The long axis of a panel router is driven by a pinion running under a 4320 mm gear rack, and this part is one of three equal lengths that carry the rack on the side of a welded steel beam. From the rack's back edge as datum, its M8 screws lie 12 mm below at 160 mm pitch, the first 80 mm from the rack's end, and reach 13 mm into the seat, its pitch line is 27 mm below, and a guard round the pinion comes up to 40 mm below; the rack's mounting face must stand 20 mm off the beam. The pinion pushes with up to 8.2 kN along the rack, 3.2 kN upward against its back and 2.9 kN into or off the seat, in wood dust; 180 a year are needed.

Screws alone should not hold the rack against 3.2 kN of separating force, so the seat has a shoulder, 4 mm high and 13 mm wide, along the rack's back edge. Even if only 30 mm of its length carries, the pressure is 3200 / (30 x 4) = 27 MPa.

The beam is welded and will distort, so a finished seat would not stay straight. I saw 1440 mm of 50 x 25 mm S235 flat, weld it on and mill it afterwards. That leaves 5 mm to cut at the 20 mm seat and 1 mm at the shoulder's top.

The bar's lower edge is 37 mm below the datum, 3 mm clear of the guard. Nine M8 holes at 160 mm pitch are tapped through the seat; one screw alone holds 2.9 kN. Since 1440 is nine pitches, the three lengths are identical and the pitch runs on across the joints.

CAD program (FreeCAD, mm):

```python
"""Rack seat. The shoulder along its upper edge backs the rack against the pinion.

y = 0 is the line of the screws, 12 below the rack's back edge, and +y is up; z = 0 lies on the beam.
RACK_Z and RACK_PITCH_Z are the heights of that line and of the pitch line above the floor.
"""

import FreeCAD as App
import Part
from FreeCAD import Vector


def row(pitch, count, x=0, y=0):
    """Points along the first axis, centred on (x, y)."""
    return [(x + pitch * (k - (count - 1) / 2), y) for k in range(count)]


SHOULDER_H = 4
SEAT_W, SEAT_T = 50, 20
X_RAIL_L = 4320
SEAT_COUNT = 3
RACK_Z, RACK_SIDE, RACK_PITCH_Z, RACK_HOLES = 457, 29, 442, row(160, 27)
RACK_BACK = RACK_SIDE - 2 + RACK_PITCH_Z - RACK_Z


def block(xs, ys, zs):
    """A box between limits; a single number is a size about the origin."""
    spans = [span if isinstance(span, tuple) else (-span / 2, span / 2) for span in (xs, ys, zs)]
    return Part.makeBox(*(high - low for low, high in spans), Vector(*(low for low, high in spans)))


def holes(points, d, z, depth):
    return [Part.makeCylinder(d / 2, depth, Vector(x, y, z - depth)) for x, y in points]


length = X_RAIL_L / SEAT_COUNT
seat = block(length, SEAT_W, (0, SEAT_T))
shoulder = block(length, (RACK_BACK, SEAT_W / 2), (SEAT_T, SEAT_T + SHOULDER_H))
part = seat.fuse(shoulder).removeSplitter()
part = part.cut(holes([(x, y) for x, y in RACK_HOLES if abs(x) < length / 2], 8, SEAT_T, SEAT_T))

result = part
Part.show(result)
```
